A laboratory shaker's tray rides on three upright crank shafts. This part holds them on the base plate. Heights are from the plate's top.
- Shafts: parallel, 120° apart on a 130 mm radius. Each has two 6203 bearings (17 × 40 × 12 mm), at 27 to 39 mm and 49 to 61 mm.
- Outer rings may neither creep nor move toward each other.
- Plate: M8 threads on an 80 mm radius, midway between shafts.
- Under one shaft a 150 mm pulley turns at 12 to 24 mm. Its belt runs sideways to a 25 mm pulley 208 mm away, and must come off with this part in place.
- Counterweights sweep above 63 mm.
- Load per shaft, 90 mm up: 123 N turning with it at 500 rpm (10.8 kg × 34.3 m/s² / 3), and 150 N downward.
- A cast-iron carrier joins the cranks above; both may warm by 40 K.
- 400 a year.

The three bores must keep the same spacing as the carrier when warm. They stand 225 mm apart, and an aluminium part would differ from the iron carrier by 225 × 40 × 12.5×10⁻⁶ = 0.11 mm, which the bearings would have to absorb. So this is cast iron too, sand-cast with 2° draft, with all three seats bored in one set-up.

A 12 mm triangular web joins three 58 mm sleeves. The seats run straight through at 39.99 mm. The load turns with the shaft and would make a loose outer ring creep, so the rings are pressed in, past 0.6 mm lead-ins. Grooves for two circlips in each bore stop the rings 10 mm apart.

Three 28 mm legs stand outside the belt's loop, more than 15 mm from it, so the belt can drop off the pulley and be drawn out past them. The sleeves end 3 mm above the pulley and 2 mm below the counterweights. Three 6.6 mm holes hold the casting on the mill.

CAD program (FreeCAD, mm):

```python
"""Bearing housing. It stands on three legs outside the belt's loop, so that the belt drops off the pulley beneath and draws out."""

import FreeCAD as App
import Part
from FreeCAD import Vector
from math import cos, radians, sin, tan

M8_CLEAR = 9
CHASSIS_TOP = 32
CRANK_CIRCLE = 130
RACE = 40
RING = 12
PRESS = 0.01
BEARING_ZS = (59, 81)
LEAD_IN = 0.6
BORE_GROOVE = (42.5, 1.85)
SLEEVE_D, WEB, WEB_R, PAD_D, PAD_H, BOLT_CIRCLE, CAST_DRAFT = 58, (31, 43), 36, 28, 47, 80, 2
SLEEVE = (BEARING_ZS[0] - CHASSIS_TOP, BEARING_ZS[1] + RING - CHASSIS_TOP)
HOUSING_GROOVES = (SLEEVE[0] + RING, SLEEVE[1] - RING - BORE_GROOVE[1])
GATE_LAND, TOOLING_D = 164, 6.6  # the casting's gate is milled off flat
UP = Vector(0, 0, 1)
DOWN = Vector(0, 0, -1)


def polar(radius, *angles):
    return [Vector(radius * cos(radians(a)), radius * sin(radians(a)), 0) for a in angles]


CRANKS = polar(CRANK_CIRCLE, 90, 210, 330)
BOLTS = polar(BOLT_CIRCLE, 30, 150, 270)
HOUSING_TOOLING = polar(65, 90, 210, 330)


def holes(points, d, depth):
    return [Part.makeCylinder(d / 2, depth, p) for p in points]


def root_edges(part, z):
    """The circles where bosses rise from a casting's web."""
    return [e for e in part.Edges
            if type(e.Curve) is Part.Circle and e.isClosed() and abs(e.CenterOfMass.z - z) < 0.01]


def web_outline(r, z):
    """A triangle at z, with corners of radius r about the cranks."""
    arcs = []
    for crank, a in zip(CRANKS, (90, 210, 330)):
        arcs.append([crank + p + Vector(0, 0, z) for p in polar(r, a - 60, a, a + 60)])
    edges = []
    for i, arc in enumerate(arcs):
        edges.append(Part.Arc(*arc).toShape())
        edges.append(Part.LineSegment(arc[2], arcs[(i + 1) % 3][0]).toShape())
    return Part.Wire(edges)


def housing_casting():
    draft = tan(radians(CAST_DRAFT))
    web = Part.makeLoft([web_outline(WEB_R, WEB[0]),
                         web_outline(WEB_R - (WEB[1] - WEB[0]) * draft, WEB[1])], True, True)
    bosses = []
    for places, d, (bottom, top) in ((CRANKS, SLEEVE_D, SLEEVE), (BOLTS, PAD_D, (0, PAD_H))):
        for root, height, way in ((WEB[0], WEB[0] - bottom, DOWN), (WEB[1], top - WEB[1], UP)):
            for p in places:
                bosses.append(Part.makeCone(d / 2, d / 2 - height * draft, height, p + Vector(0, 0, root), way))
    casting = web.multiFuse(bosses).removeSplitter()
    return casting.makeFillet(3, root_edges(casting, WEB[0]) + root_edges(casting, WEB[1]))


def lead_in(z, way):
    """Chamfers the mouths of the three bearing seats, which lie at z and run the given way."""
    return [Part.makeCone((RACE - PRESS) / 2 + LEAD_IN, (RACE - PRESS) / 2, LEAD_IN / tan(radians(30)),
                          p + Vector(0, 0, z), way) for p in CRANKS]


housing = housing_casting()
housing = housing.cut(Part.makeBox(2 * CRANK_CIRCLE, WEB_R, SLEEVE[1], Vector(-CRANK_CIRCLE, GATE_LAND, 0)))
housing = housing.cut(holes(HOUSING_TOOLING, TOOLING_D, SLEEVE[1]))
housing = housing.cut(holes(BOLTS, M8_CLEAR, SLEEVE[1]))
housing = housing.cut(holes(CRANKS, RACE - PRESS, SLEEVE[1]))
housing = housing.cut([Part.makeCylinder(BORE_GROOVE[0] / 2, BORE_GROOVE[1], p + Vector(0, 0, z))
                       for p in CRANKS for z in HOUSING_GROOVES])
housing = housing.cut(lead_in(SLEEVE[0], UP))
housing = housing.cut(lead_in(SLEEVE[1], DOWN))

result = housing
Part.show(result)
```
